A robot keeps its position counts with an AA lithium cell inside the base. We need a small door in the rear panel that brings the cell out with it, so that nobody has to take the panel off.

Datum: the centre of the panel's opening, y upright. The opening is 19 mm wide and 54 mm high. M3 nuts sit in the panel at y = ±32.5. The cell's clip is fixed by two M3 screws at y = ±15 and must stand 8 mm behind the door's outer face. A socket and an air fitting are close by: stay within 26 × 77 mm.

Load is the cell's 18 g and a careless hand. Dry factory air; the door is visible. We build 1,500 robots a year, one door each.

The door must cover a 19 × 54 mm opening and reach two nuts 65 mm apart. A plain rectangle of 23 × 75 mm does both. It overlaps the opening by 2 mm at each side and leaves 5 mm from each screw's centre to the end.

I laser-cut it from 1.9 mm DC01 steel, which is stiff enough to lie flat with only two screws. Corners are rounded to 4 mm, and it is powder-coated because it shows.

Two 4.2 mm holes at y = ±15 take pressed-in standoffs for the cell's clip. They are masked during coating, so that the standoffs seat on bare steel. The fixing holes are 3.4 mm for M3. Cell, clip and door then come out in one movement.

CAD program (CadQuery, mm):

```python
"""Cell hatch. Carries the encoder cell on its inside."""

import cadquery as cq

CLEAR = {3: 3.4, 4: 4.5, 5: 5.5, 8: 9}
PANEL_T = 1.9
HATCH = (23, 75)
HATCH_SCREWS = [(0, -32.5), (0, 32.5)]
CELL_HOLES = [(-15, 0), (15, 0)]
STANDOFF_D = 4.2

HATCH_STANDOFFS = [(y, x) for x, y in CELL_HOLES]

hatch = (
    cq.Workplane("XY")
    .box(HATCH[0], HATCH[1], PANEL_T, centered=(True, True, False))
    .edges("|Z")
    .fillet(4)
    .faces(">Z")
    .workplane(origin=(0, 0, 0))
    .pushPoints(HATCH_SCREWS)
    .hole(CLEAR[3])
    .pushPoints(HATCH_STANDOFFS)
    .hole(STANDOFF_D)
)

result = hatch
```
